Each of four small motors in a toy drone stands upright and must be held up against a plastic shoulder, without rattle, whatever the moulding tolerances. This part goes under the motor.

Datum is the motor's axis and its flat lower end, 8.5 mm across. Three ribs, 0.85 mm wide, meet on the axis 2.4 mm below that end; their walls rise 2.7 mm from the axis. Two leads of 0.7 mm leave the motor 3.3 mm from the axis. After a blow the motor may sink 0.5 mm before it meets a hard stop.

The motor's reaction torque peaks at 2.2 mN m, and the upper shoulder bears on it at about 3.7 mm radius. It gets warm: 1.6 W. Yearly need: 400,000.

The part has to be springy, stand warmth and cost almost nothing. A plain disc die cut from EPDM sheet does that and needs no mould.

It is 3 mm thick in a 2.4 mm gap, so it is squeezed by 0.6 mm, or 20%. That takes up tolerances and still lets the motor sink 0.5 mm onto its stop.

The diameter is 5 mm. This leaves 0.2 mm to the rib walls and keeps the disc inside the leads, which start 2.95 mm from the axis.

With an assumed modulus of 3 MPa, the ribs' 6.1 mm² give 3 × 0.2 × 6.1 = 3.7 N. At a friction of 0.2 the shoulder alone then resists 3.7 × 0.2 × 3.7 = 2.7 mN m, above the 2.2 peak. The pad's own friction adds to that. The grip should be tested on warm, aged pads.

The part in FreeCAD (millimetres):

```python
"""Motor pad, drawn unsqueezed. z = 0 is its underside, which lies on the ribs, 2.4 mm below the motor's lower end."""

import FreeCAD as App
import Part
from FreeCAD import Vector

PAD_D = 5
PAD_T = 3

pad = Part.makeCylinder(PAD_D / 2, PAD_T)

result = pad
Part.show(result)
```
